This arm turns with a horizontal shaft and tilts a fire nozzle between −10 and +30 degrees. Dimensions are from the shaft's axis with the nozzle level.

- Shaft 18 mm, with a 6 mm key on top, 40 mm long, 2.5 mm proud.
- Space along the shaft: 58 mm between two bush flanges.
- The nozzle's carrier plate lies 7 mm above the axis; its M6 screws are 59 and 84 mm ahead, 16 mm to each side.
- A fixed base lies 31 mm below the axis and reaches 40 mm behind it and 88 mm ahead.
- If the limit switch fails, the arm must stop on that base at +31 degrees.
- Moment: 50 N m peak. Wet; ten a year.

One milled block of aluminium 6061-T6 makes hub, arm and end stop, so no joint lies between them. It is 57.6 mm wide, which leaves 0.2 mm at each bush flange.

The hub has a 20 mm radius around the 18 mm bore. The key carries 50 / 0.009 = 5.6 kN on 34 mm of straight flank, 2.5 mm high: 65 MPa, which aluminium takes. An M6 set screw presses on the key from above.

The front arm is 13 mm thick, enough for the plate's M6 threads. At the inner pair of holes, 50 N m on the remaining 45.6 mm of width gives 39 MPa. Its underside stays above the base at −10 degrees.

Behind the hub a heel ends in an 8 mm radius. At +31 degrees that radius touches the base 34 mm behind the axis, 6 mm inside its edge.

The part in CadQuery (millimetres):

```python
"""Cradle arm. The tilt axis is the z axis, x runs back and y up; the heel meets the yoke base, the brief's fixed base, just past full elevation."""

import math
import cadquery as cq

LEAD = 0.5  # lead-in chamfer
KEYWAY = {5: (3, 2.3), 6: (3.5, 2.8)}  # DIN 6885: depth in the shaft and in the hub
HULL_Z = 85
HULL_H = 142
DECK_Z, DECK_T = HULL_Z + HULL_H, 4
BOX_Z = DECK_Z + DECK_T
BOX_H = 95
LID_Z = BOX_Z + BOX_H
LID_H = 31
PLATE_Z = LID_Z + LID_H
PLATE_T = 8
POST_H = 122
YOKE_Z = PLATE_Z + PLATE_T + POST_H
YOKE_T = 12
TILT_Z = 530
TILT_RANGE = (-10, 30)
TILT_H = TILT_Z - YOKE_Z - YOKE_T
TILT_SHAFT_D = 18
ARM_W, ARM_R, ARM_FRONT, ARM_Y = 57.6, 20, -93, (-6, 7)
HEEL_STOP, HEEL_REACH, HEEL_R = TILT_RANGE[1] + 1, 34, 8  # the tilt at which the heel lands on the yoke base, and how far behind the pivot
CRADLE_SCREWS = [(x, z) for x in (-84, -59) for z in (-16, 16)]


def polar(radius, angles, centre=(0, 0)):
    return [(centre[0] + radius * math.cos(math.radians(a)), centre[1] + radius * math.sin(math.radians(a))) for a in angles]


def belt_shape(radii, distance, turn):
    """Two circles with their common tangents, the second at the angle turn from the x axis."""
    lean = math.degrees(math.acos((radii[0] - radii[1]) / distance))
    centre = polar(distance, (turn,))[0]
    hub = polar(radii[0], (turn + lean, turn + 180, turn - lean))
    heel = polar(radii[1], (turn - lean, turn, turn + lean), centre)
    return (
        cq.Workplane("XY")
        .moveTo(*hub[0])
        .threePointArc(hub[1], hub[2])
        .lineTo(*heel[0])
        .threePointArc(heel[1], heel[2])
        .close()
    )


drop = TILT_H - HEEL_R
turn = HEEL_STOP - math.degrees(math.atan2(drop, HEEL_REACH))

bar = (
    cq.Workplane("XY")
    .moveTo(ARM_FRONT, ARM_Y[0])
    .rect(-ARM_FRONT, ARM_Y[1] - ARM_Y[0], centered=False)
    .extrude(ARM_W / 2, both=True)
)
arm = (
    belt_shape((ARM_R, HEEL_R), math.hypot(drop, HEEL_REACH), turn)
    .extrude(ARM_W / 2, both=True)
    .union(bar)
    .edges(cq.selectors.BoxSelector((-ARM_R, -ARM_R, -1), (-ARM_R / 2, ARM_R, 1)))
    .fillet(11)
)

# fitting bore with its lead-in
arm = (
    arm.faces(">Z")
    .workplane(origin=(0, 0, 0))
    .cskHole(TILT_SHAFT_D, TILT_SHAFT_D + 2 * LEAD, 90)
)

# hub keyway, toward +y
keyway = cq.Workplane("XY").box(
    6, TILT_SHAFT_D / 2 + KEYWAY[6][1], ARM_W + 2, centered=(True, False, True)
)

# set screw on the key
set_screw = (
    cq.Workplane("XZ", origin=(0, ARM_R, 0))
    .circle(6 / 2)
    .extrude(ARM_R - TILT_SHAFT_D / 2)
)

cradle_screws = (
    cq.Workplane("XZ", origin=(0, ARM_Y[1], 0))
    .pushPoints(CRADLE_SCREWS)
    .circle(6 / 2)
    .extrude(ARM_Y[1] - ARM_Y[0])
)

result = arm.cut(keyway).cut(set_screw).cut(cradle_screws)
```
